This screw clamps an end cap to the barrel of an air cylinder and also gives the customer an M6 thread to mount the cylinder by. There are eight in each cylinder, 80,000 a year.

Measure from the cap's mounting face. A 9.4 mm hole runs 25 mm deep to a flat seat. A 6.4 mm hole goes on through 7 mm of cast aluminium. Behind it the aluminium barrel is tapped M6, 17 mm deep.

The customer's M6 screw reaches 16 mm in from the mounting face, and nothing may stand proud of that face. We tighten from the same side with a 6 mm hexagon key, to 3.5 N m.

Air at 15 bar proof pulls each screw with 471 N. Expect factory air, some damp, and -20 to +80 °C.

At 80,000 a year the screw is headed from 23MnB4 wire, with the outside thread rolled and the head tapped afterwards. Hardening to 8.8 and zinc plating follow.

The head becomes a sleeve, 9 mm across and 24 mm long, so it ends 1 mm below the mounting face. Its M6 thread runs to 17 mm from the top. The key socket takes the first 4 mm, which leaves the customer's screw 11 mm of engagement. The socket's corners leave about 1 mm of wall, and 0.7 mm at the chamfered rim, the thinnest place. Below the drilled hole 3.6 mm stays solid to carry the shank.

The shank is 22 mm: 7 mm through the cap and 15 mm into the barrel, 2 mm short of the end of its thread.

At 3.5 N m the clamp force is about 3.5 / (0.2 x 0.006) = 2.9 kN, six times the proof load. Over the thread's 20 mm² that is 145 MPa.

The model, in build123d:

```python
"""Cap screw. Sleeve-head screw. The head bears at z = 0, the shank points to -z."""

from math import radians, tan
from build123d import *

EDGE, FINE_EDGE = 0.3, 0.2  # broken edges
SCREW_D = 6
SCREW_CORE_D = 5
SCREW_HEAD_D = 9
SCREW_HEAD_L = 24
SCREW_L = 22
SCREW_TIP = 0.8
SCREW_KEY, SCREW_KEY_DEPTH = 6.1, 4  # for a 6 mm key
MOUNT_THREAD_L, MOUNT_CORE_L = 17, 19.5
DRILL_POINT = 140


def half_section(*corners):
    """The face (radius, z) that a turned shape is revolved from."""
    with BuildSketch(Plane.XZ) as section:
        with BuildLine():
            Polyline(*corners, close=True)
        make_face()
    return section.sketch


def point_l(d, point=DRILL_POINT):
    """Length of a drill's point."""
    return d / 2 / tan(radians(point / 2))


def drilled(d, depth, point=DRILL_POINT):
    """The half section of a drilled hole from z = 0 downward."""
    return half_section((0, 0), (d / 2, 0), (d / 2, -depth), (0, -depth - point_l(d, point)))


head_r, shank_r = SCREW_HEAD_D / 2, SCREW_D / 2
top = Plane.XY.offset(SCREW_HEAD_L)
with BuildPart() as screw:
    revolve(half_section((0, -SCREW_L), (shank_r - SCREW_TIP, -SCREW_L), (shank_r, SCREW_TIP - SCREW_L), (shank_r, 0),
                         (head_r - FINE_EDGE, 0), (head_r, FINE_EDGE), (head_r, SCREW_HEAD_L - EDGE),
                         (head_r - EDGE, SCREW_HEAD_L), (0, SCREW_HEAD_L)), Axis.Z)
    fillet(screw.edges().filter_by_position(Axis.Z, -0.01, 0.01).sort_by(SortBy.RADIUS)[0], FINE_EDGE)
    with BuildSketch(top):
        RegularPolygon(SCREW_KEY / 2, 6, major_radius=False)
    extrude(amount=-SCREW_KEY_DEPTH, mode=Mode.SUBTRACT)
    revolve(top * drilled(SCREW_CORE_D, MOUNT_CORE_L), Axis.Z, mode=Mode.SUBTRACT)
    with Locations(top):
        Hole(SCREW_D / 2, MOUNT_THREAD_L)

result = screw.part
```
